This cover closes the blind end of a vibrating exciter and carries one of its two shaft bearings. The datum is the housing's end face, with outward positive.

- Housing: aluminium, bore 100 mm with a 30° lead-in 1.5 mm deep; four M10 threads at ±46 × ±46 mm, 22 mm deep.
- Bearing: cylindrical roller, 30 × 62 × 16, lying from −12 to +4 mm. The shaft ends at +4.
- The shaft is held endwise between this bearing and its twin in the opposite cover, and must not be pinched.

The eccentric weight turns at 5,500 rpm and puts 7.3 kN on this bearing. The force travels round the outer ring, which must not creep. Splash oil has to stay in, from cold to about 80 °C. We build 2,000 a year.

The outer ring must stay tight when hot, and that settles the material. Its seat is 0.04 mm under 62. An aluminium seat would outgrow the steel ring by 11·10⁻⁶ × 62 × 60 = 0.04 mm at 80 °C and lose the fit. Ductile iron expands nearly as steel does. It is cast with draft, then turned.

A spigot 12 mm long fits the housing's bore and surrounds most of the bearing, so the 7.3 kN passes into the bore rather than bending the bolts. A groove of 96 mm diameter in the spigot takes a 2.5 mm O-ring, squeezed by 0.5 mm.

The seat's shoulder lies at 4.3 mm, which leaves the shaft 0.3 mm of end play. Behind it a pocket clears the end of the shaft. The flange is 114 mm square and 10 mm thick, with 11 mm holes, and a hub 18 mm high closes the end.

The part in CadQuery (millimetres):

```python
"""End cover."""

import math
import cadquery as cq

SEAT_D = 100
COVER_BOLT = 46
SPIGOT_D = SEAT_D - 0.04
COVER_W, COVER_T, SPIGOT_L, HUB_D, HUB_H, COVER_BORE, COVER_FLOOR = 114, 10, 12, 76, 18, 54, 8
RING_GROOVE = (96, 3.15)
RING_AT = -4.5
BEARING = (30, 62, 16)  # cylindrical roller bearing NJ 206
BEARING_FLOAT = 0.3
SEAT_TIGHT = 0.04


def turned(profile):
    """Points (diameter, z), revolved about z."""
    return (
        cq.Workplane("XZ")
        .polyline([(d / 2, z) for d, z in profile])
        .close()
        .revolve(360, (0, 0, 0), (0, 1, 0))
    )


def cover_flange():
    """From the parting at its outer face down to z = 0."""
    outline = cq.Sketch().rect(COVER_W, COVER_W).vertices().fillet(COVER_W / 2 - COVER_BOLT)
    return (
        cq.Workplane(cq.Plane(origin=(0, 0, COVER_T), xDir=(1, 0, 0), normal=(0, 0, -1)))
        .placeSketch(outline)
        .extrude(COVER_T, taper=2)
    )


def cover_pocket(z0):
    d = COVER_BORE - 2
    mouth = d + 2 * (COVER_FLOOR - z0) * math.tan(math.radians(3))
    pocket = turned([(0, z0), (mouth, z0), (d, COVER_FLOOR), (0, COVER_FLOOR)])
    return pocket.faces(">Z").edges().fillet(3)


body = turned([
    (0, -SPIGOT_L), (SEAT_D - 2, -SPIGOT_L), (SPIGOT_D, 1 - SPIGOT_L), (SPIGOT_D, 0),
    (HUB_D, 0), (HUB_D, HUB_H - 1), (HUB_D - 2, HUB_H), (0, HUB_H),
])

ring_groove = (
    cq.Workplane("XY", origin=(0, 0, RING_AT - RING_GROOVE[1]))
    .circle(SEAT_D / 2)
    .circle(RING_GROOVE[0] / 2)
    .extrude(RING_GROOVE[1])
)

bearing_seat = (
    cq.Workplane("XY", origin=(0, 0, -SPIGOT_L))
    .circle((BEARING[1] - SEAT_TIGHT) / 2)
    .extrude(BEARING[2] + BEARING_FLOAT)
)

bolt_holes = (
    cq.Workplane("XY")
    .rarray(2 * COVER_BOLT, 2 * COVER_BOLT, 2, 2)
    .circle(11 / 2)
    .extrude(COVER_T)
)

result = (
    cover_flange()
    .union(body)
    .cut(ring_groove)
    .cut(cover_pocket(-SPIGOT_L))
    .cut(bearing_seat)
    .cut(bolt_holes)
)
```
